Datum: underside of the quadcopter's frame, z up, nose +y, mm.

- Job: hangs under the frame and houses a slide-in battery pack that a child changes by feel.
- Frame: takes 1.2 mm tapping screws at (0, −24.5) and (±13.4, 19.5). Two lips hang 1.2 down, outer faces at x ±16.4. Two rails at x ±10.2 hang 2.8 down over the pack, from y −11 to 14.4, and ramp up from there to nothing at y 21.4.
- Pack: 22 wide, 12.1 high, floor at z −15.1, body from y −18.5 (−18.4 at its floor) to 13.6. It enters from the nose. Its latch has a barb 9 wide and 1.0 deep below the floor, 3 long, with its square face at y 25.
- Pack's top: two ribs 0.7 wide, 1.5 high and 9.5 apart, with square ends at y −17.5. Wrong way up and pushed with 30 N, the pack must stop at least 5 short of home.
- Two contacts press the pack toward the nose with up to 4.6 N in all. The pack may grow 0.3 in humid air.
- The cell needs air.
- 100,000 a year.

Lightness and a clear path for the pack decide this tray. It is PP, injection moulded, with 0.8 mm walls, 0.7 mm below the step outside, and a 0.9 mm floor.

Three screws hold it from below: one through an ear at the tail, and one up a well on each side of the mouth. The wells also form the mouth's jambs. Low guides 22.2 mm apart flare out by 1.2 mm a side on the sill, so a pack started askew is led in.

The barb drops into a window in the sill, 3.8 mm long. A stop stands 0.6 mm behind the pack, so a swollen pack still latches.

Two floor slots, 5.5 × 25 mm, let air in and also catch the ribs of an inverted pack. They end at y −8, which stops it 9.5 mm short. The ribs bear there at 24 MPa under 30 N, close to what PP takes, so this needs a test. The frame's rails leave the pack only 0.2 mm to rise, so the 1.5 mm ribs can't climb out of the slots.

The part in FreeCAD (millimetres):

```python
"""Battery holder. Heights count from the frame's deck, 8 above its underside, so the holder's rim is at z -8."""

import math
import FreeCAD as App
import Part
from FreeCAD import Vector

DRAFT = 1.0
SHUT_OFF = 3  # the lean of edges along which the halves of a mould pass each other
PLAY = 0.1
INSIDE_R = 0.4  # where floors meet walls
SCREW_CLEAR = 1.3
SCREW_BORE = 2.8
LEAD_IN = 0.3
WALL = 0.9
BODY_L = 43.5
BODY_R = 1.5
BOX_DEPTH = 8
EAR_Y = 24.5
EAR_D = 4.4
EAR_H = 2.7
EAR_SEAT = 1.3
WINDOW_R = 1.5
NOSE_SCREW_PITCH = 26.8
NOSE_SCREW_Y = 19.5
HOLDER_W, HOLDER_L, HOLDER_H, HOLDER_EDGE_R = 34.6, 44.3, 16, 1
HOLDER_BAND, HOLDER_STEP, TAIL_RIB = 10.3, 0.1, 0.5  # a fine step runs round the holder, and a flat rib down from its ear
HOLDER_WALL = 0.8
HOLDER_FLOOR = -BOX_DEPTH - HOLDER_H + WALL
VENT_SLOT, VENT_PITCH, VENT_Y = (5.5, 25), 9.5, 4.5
GUIDE_H, GUIDE_FROM, GUIDE_FLARE, SILL_TO, STOP_H = 2, -14, 1.2, 27.5, 7
STOP_GAP = 0.6  # behind the latched pack, so that its barb still drops home once the nylon has swollen in room air
WELL_D, WELL_BORE, WELL_R = 4.4, (3.9, 2.9), 1
DRAWER_W = 22
DRAWER_FROM = -18.5
LATCH_CATCH_Y = 25
LATCH_RAMP = 3
LATCH_BARB_W = 9


def tan(degrees):
    return math.tan(math.radians(degrees))


def rounded(corners, inset):
    """A closed outline through counterclockwise corners (x, y, radius), moved inwards by inset."""
    points = [Vector(x, y, 0) for x, y, radius in corners]
    bends = []
    for i, corner in enumerate(points):
        radius = corners[i][2]
        before = (corner - points[i - 1]).normalize()
        after = (points[(i + 1) % len(points)] - corner).normalize()
        inward = (after - before) * (1 / before.cross(after).z)
        if radius:
            centre, r = corner + inward * radius, radius - inset
            first = centre + Vector(before.y, -before.x, 0) * r
            middle = centre + (corner - centre).normalize() * r
            last = centre + Vector(after.y, -after.x, 0) * r
            bends.append((first, middle, last))
        else:
            bends.append((corner + inward * inset,))
    edges = []
    for i, bend in enumerate(bends):
        if len(bend) == 3:
            edges.append(Part.Arc(*bend).toShape())
        edges.append(Part.LineSegment(bend[-1], bends[(i + 1) % len(bends)][0]).toShape())
    return Part.Wire(edges)


def round_ended(diameter, reach, inset):
    """A half circle about the origin, carried on along +x as far as reach, and moved inwards by inset."""
    r, end = diameter / 2 - inset, reach - inset
    a, b, c, d = Vector(0, r, 0), Vector(0, -r, 0), Vector(end, -r, 0), Vector(end, r, 0)
    return Part.Wire([
        Part.Arc(a, Vector(-r, 0, 0), b).toShape(),
        Part.LineSegment(b, c).toShape(),
        Part.LineSegment(c, d).toShape(),
        Part.LineSegment(d, a).toShape(),
    ])


def tapered(outline, start, end, angle=DRAFT):
    """The outline drawn from height start to height end, narrowing by the draft angle. outline takes the inset."""
    near = outline(0).translated(Vector(0, 0, start))
    far = outline(abs(end - start) * tan(angle)).translated(Vector(0, 0, end))
    return Part.makeLoft([near, far], True, True)


def block(width, length, start, end, at=(0, 0), radius=0, angle=DRAFT, edge=0):
    """A drafted rectangular block, full size at height start. radius rounds its corners, and edge its far face."""
    corners = [(at[0] + i * width / 2, at[1] + j * length / 2, radius) for i, j in ((-1, -1), (1, -1), (1, 1), (-1, 1))]
    solid = tapered(lambda inset: rounded(corners, inset), start, end, angle)
    if edge:
        solid = solid.makeFillet(edge, [e for e in solid.Edges if all(abs(v.Z - end) < 1e-4 for v in e.Vertexes)])
    return solid


def profiled(width, *points):
    """A profile of (y, z) points extruded equally to both sides of the YZ plane."""
    outline = [Vector(-width / 2, y, z) for y, z in points]
    return Part.Face(Part.makePolygon(outline + outline[:1])).extrude(Vector(width, 0, 0))


def nose_screw_places():
    return [(x * NOSE_SCREW_PITCH / 2, NOSE_SCREW_Y) for x in (-1, 1)]


def ear(start, end):
    """The screw boss on the tail wall of the body."""
    reach = EAR_Y - BODY_L / 2 + WALL / 2
    boss = tapered(lambda inset: round_ended(EAR_D, reach, inset), start, end)
    return boss.rotated(Vector(0, 0, 0), Vector(0, 0, 1), 90).translated(Vector(0, -EAR_Y, 0))


def holder_room():
    return block(HOLDER_W - 2 * HOLDER_WALL, HOLDER_L - 2 * HOLDER_WALL, -BOX_DEPTH, HOLDER_FLOOR, radius=BODY_R - HOLDER_WALL + 2 * PLAY, edge=INSIDE_R)


def holder_mouth():
    """The opening in the holder's nose, between the two screw wells, and the room over its sill."""
    grow = 2 * (HOLDER_H - WALL) * tan(SHUT_OFF)
    return block(NOSE_SCREW_PITCH + grow, SILL_TO - NOSE_SCREW_Y + 2 + grow, -BOX_DEPTH, HOLDER_FLOOR, (0, (SILL_TO + NOSE_SCREW_Y) / 2 + 1), angle=SHUT_OFF)


def screw_well(hand):
    """A column in a nose corner of the holder. Its round side is the mouth's jamb."""
    x, reach = hand * NOSE_SCREW_PITCH / 2, (HOLDER_W - NOSE_SCREW_PITCH) / 2
    column = tapered(lambda inset: round_ended(WELL_D, reach, inset), HOLDER_FLOOR, -BOX_DEPTH, DRAFT / 2)
    if hand < 0:
        column = column.rotated(Vector(0, 0, 0), Vector(0, 0, 1), 180)
    column = column.translated(Vector(x, NOSE_SCREW_Y, 0))
    return column.common(block(HOLDER_W - HOLDER_WALL, HOLDER_L - 3 * PLAY, -BOX_DEPTH, HOLDER_FLOOR, radius=BODY_R + 2 * PLAY))


def well_bore(hand):
    """The pocket up which a driver reaches the screw in that column."""
    at = (hand * (NOSE_SCREW_PITCH + WELL_BORE[0] - WELL_BORE[1]) / 2, NOSE_SCREW_Y)
    return block(*WELL_BORE, -BOX_DEPTH - HOLDER_H, -BOX_DEPTH - EAR_SEAT, at, WELL_R, DRAFT / 2)


def pack_guide():
    """A low wall along the pack's side, which flares out on the sill."""
    x = DRAWER_W / 2 + PLAY
    side = [(x, GUIDE_FROM, 0), (x, NOSE_SCREW_Y + 1, 0), (x + GUIDE_FLARE, SILL_TO - LEAD_IN, LEAD_IN)]
    corners = [(x + HOLDER_WALL, y, radius) for x, y, radius in side] + side[::-1]
    return tapered(lambda inset: rounded(corners, inset), HOLDER_FLOOR, HOLDER_FLOOR + GUIDE_H)


def make_battery_holder():
    rim, bottom, tail = -BOX_DEPTH, -BOX_DEPTH - HOLDER_H, -HOLDER_L / 2
    holder = block(HOLDER_W, HOLDER_L, rim, rim - HOLDER_BAND, radius=BODY_R + 2 * PLAY)
    holder = holder.fuse(block(HOLDER_W - 2 * HOLDER_STEP, HOLDER_L - 2 * HOLDER_STEP, rim, bottom, radius=BODY_R + 2 * PLAY - HOLDER_STEP, edge=HOLDER_EDGE_R)).removeSplitter()
    holder = holder.fuse(ear(rim, rim - EAR_H)).removeSplitter()
    holder = holder.fuse(block(EAR_D - PLAY, 2 * (TAIL_RIB + WALL), rim, bottom + HOLDER_EDGE_R, (0, tail + WALL))).removeSplitter()
    holder = holder.cut(holder_room())
    ear_foot = Vector(0, -EAR_Y, rim - EAR_H)
    holder = holder.cut(Part.makeCylinder(SCREW_BORE / 2, EAR_H - EAR_SEAT, ear_foot))
    holder = holder.cut(Part.makeCylinder(SCREW_CLEAR / 2, EAR_H, ear_foot))

    # The mouth, and the sill with the window for the latch's barb
    holder = holder.cut(holder_mouth())
    holder = holder.fuse(profiled(NOSE_SCREW_PITCH, (NOSE_SCREW_Y, bottom), (SILL_TO + WALL, bottom), (SILL_TO + WALL, bottom + LEAD_IN), (SILL_TO - LEAD_IN, HOLDER_FLOOR), (NOSE_SCREW_Y, HOLDER_FLOOR))).removeSplitter()
    window = LATCH_RAMP + STOP_GAP + 2 * PLAY
    holder = holder.cut(block(LATCH_BARB_W + 1, window, bottom, HOLDER_FLOOR, (0, LATCH_CATCH_Y - window / 2 + PLAY / 4), LEAD_IN))

    # A screw well on each side of the mouth hangs the nose from the frame
    for hand in (-1, 1):
        holder = holder.fuse(screw_well(hand)).removeSplitter()
        holder = holder.cut(well_bore(hand))
    for x, y in nose_screw_places():
        holder = holder.cut(Part.makeCylinder(SCREW_CLEAR / 2, EAR_H, Vector(x, y, rim - EAR_H)))

    # Guides, the stop behind the pack, and air slots
    guide = pack_guide()
    holder = holder.fuse(guide).removeSplitter()
    holder = holder.fuse(guide.mirror(Vector(0, 0, 0), Vector(1, 0, 0))).removeSplitter()
    back, stop = tail + WALL, DRAWER_FROM + PLAY - STOP_GAP
    holder = holder.fuse(block(WALL, stop - back + PLAY, HOLDER_FLOOR, HOLDER_FLOOR + STOP_H, (0, (stop + back - PLAY) / 2), angle=DRAFT / 2)).removeSplitter()
    for hand in (-1, 1):
        holder = holder.cut(block(*VENT_SLOT, bottom, HOLDER_FLOOR, (hand * VENT_PITCH / 2, VENT_Y), WINDOW_R))
    return holder.removeSplitter()


result = make_battery_holder()
Part.show(result)
```
